- End wall of a small heated tank that is evacuated and pressurised in turn.
- The tank body is a U-shaped channel of 3.04 mm sheet: 176 wide and 151 deep inside, inner corner radius 8. This part closes one end.
- Datum: middle of the top edge, where a thick flange lies across and is joined to it.
- Two 6 mm rods inside end on this wall, at x = ±62 and 134 below the datum, and are fixed to it.
- Outside, a heater mat 170 wide and 110 high is glued on, centred 80 below the datum.
- Pressure inside from -70 to +35 kPa, at up to 70 °C.
- Formalin, ethanol, xylene and molten paraffin. All joints must be tight and easy to flush.
- 400 a year.

This is a flat plate under pressure, so its thickness comes from bending. The free panel is 176 x 151. With held edges, 70 kPa gives 0.37 x 0.07 x 151² / 3.04² = 64 MPa in a 3.04 mm sheet, about a third of the yield of 316. The same gauge as the channel also makes an even weld.

The outline stands 3 mm outside the channel at the sides and below: 188 wide, 157 deep, with lower corners of R14 that follow the channel's bends. That ledge takes a fillet weld from outside, which carries the load. Alone it would leave a crevice up to 3 mm deep between the plate and the channel's end, open to the tank, where formalin and paraffin stay behind. So the seam must also be closed inside, along the channel and the flange, with a continuous weld run about 2 mm wide, dressed smooth.

The plate has no holes or folds. The heater mat gets a flat face and the rods simply butt against the inside. It is laser cut, welded, then passivated with the whole tank.

The part in OpenSCAD (millimetres):

```openscad
// Retort front. The origin is the middle of the tank's length, level with the
// plate's top edge; the plate's inner face lies at y = -90, its outside toward -y.

$fn = 96;

T_WALL = 3.04;
TANK_W = 176;  // inside the channel
TANK_L = 180;
TANK_DEEP = 151;
TANK_R = 8;
Z_UNDER = -TANK_DEEP - T_WALL;
y = -TANK_L / 2 - T_WALL;
t = T_WALL;

width = TANK_W + 2 * T_WALL + 6;
height = 3 - Z_UNDER;
corner_r = TANK_R + T_WALL + 3;

// Square corners at the top, round ones at the bottom
module outline() {
    hull() {
        translate([-width / 2, -corner_r])
            square([width, corner_r]);
        for (side = [-1, 1])
            translate([side * (width / 2 - corner_r), corner_r - height])
                circle(r = corner_r);
    }
}

translate([0, y + t, 0])
    rotate([90, 0, 0])
        linear_extrude(height = t)
            outline();
```
